- Carries a pool cleaner's drive from its final gear to the left wheel and to a belt pulley on the right.
- Positions in mm from the cleaner's middle, left positive. All bores are 6 mm.
- Frame bearings: -57.5 to -51.5, and 67 to 73.
- A turbine spins freely on two more bearings, 31 to 37 and 46 to 51. The shaft must stop the first from moving right.
- Final gear, which brings the torque in: 51.1 to 66.9.
- Left wheel: 73.1 to 94, then a 0.5 mm washer. Pulley: -57.6 to -68. Both must be kept on, and come off for repair.
- Room for the ends: -73 to 98.
- 30 rpm; 1.3 N m when jammed. A jammed belt also pulls the pulley sideways with 68 N, 10 mm outside the frame bearing.
- The shaft is pushed in from the right. It runs flooded in chlorinated water.

Three pieces take torque, all of them toward the ends, so the shape is a plain 6 mm bar with flats at both ends. Three of the bearings sit on the full round; the left frame bearing sits on the two arcs that the flats leave. 316 stainless resists the chlorinated water.

The bar is sawn a little long, faced to 167.5 mm and grooved in a collet, then milled. Two opposite flats at each end leave 4.2 mm across. The left pair starts at 51.05, just past the turbine's second bearing, and the right pair just outside the frame's bearing. Even the 4.2 mm circle inside the flats carries 1.3 N m at 16 × 1300 / (π × 4.2³) = 89 MPa in shear. Beside the right bearing the belt's pull adds about 95 MPa of bending. Together that is about 180 MPa, below the 205 MPa at which even soft 316 yields.

Grooves of 4 mm diameter near the ends take E-clips for pulley and wheel. They lie beyond the driven lengths, so no torque crosses them.

The stop beside the turbine does lie in the torque's path. There a shallow 5.7 mm groove for a circlip keeps 86 % of the bar's torsional strength.

The model, in FreeCAD:

```python
"""Drive shaft."""

import FreeCAD as App
import Part
from FreeCAD import Vector

WHEEL_X = 90
CUP_Z = 4
SHAFT_D, FLAT = 6, 2.1  # two opposite flats at each end lie this far from the axis
CLIP_D = 4
CLIP_GROOVE = 0.75
CIRCLIP_D = 5.7
CIRCLIP_GROOVE = 0.8
TURBINE_X = 41.5
VANE_W = 9.5
TURBINE_HUB = -10.5
PULLEY_X = -57.6
PULLEY_HUB = 10.4
SHAFT_FROM, SHAFT_TO = -70.5, 97
FLAT_LEFT, FLAT_RIGHT = TURBINE_X + VANE_W + 0.05, PULLEY_X + 0.05  # where the shaft's flats begin
WASHER_T = 0.5
END_FLOAT = 0.35
WHEEL_CLIP = WHEEL_X + CUP_Z + WASHER_T + END_FLOAT
CLIP_XS, CIRCLIP_X = [PULLEY_X - PULLEY_HUB - 0.1 - CLIP_GROOVE, WHEEL_CLIP], TURBINE_X + TURBINE_HUB - 0.1 - CIRCLIP_GROOVE  # grooves in the drive shaft


def block(x0, x1, y0, y1, z0, z1):
    return Part.makeBox(abs(x1 - x0), abs(y1 - y0), abs(z1 - z0), Vector(min(x0, x1), min(y0, y1), min(z0, z1)))


def groove(z, d, width, r=SHAFT_D / 2):
    """The corners of a groove in a shaft's section."""
    return [(r, z), (d / 2, z), (d / 2, z + width), (r, z + width)]


r = SHAFT_D / 2
grooves = [*groove(CLIP_XS[0], CLIP_D, CLIP_GROOVE), *groove(CIRCLIP_X, CIRCLIP_D, CIRCLIP_GROOVE), *groove(CLIP_XS[1], CLIP_D, CLIP_GROOVE)]
points = [(0, SHAFT_FROM), (r - 0.4, SHAFT_FROM), (r, SHAFT_FROM + 0.4), *grooves, (r, SHAFT_TO - 0.4), (r - 0.4, SHAFT_TO), (0, SHAFT_TO)]
section = Part.Face(Part.makePolygon([Vector(0, y, z) for y, z in [*points, points[0]]]))
shaft = section.revolve(Vector(0, 0, 0), Vector(0, 0, 1), 360)
shaft = shaft.cut([block(-4, 4, side * FLAT, side * 4, *span) for side in (-1, 1) for span in ((SHAFT_FROM - 1, FLAT_RIGHT), (FLAT_LEFT, SHAFT_TO + 1))])

result = shaft
Part.show(result)
```
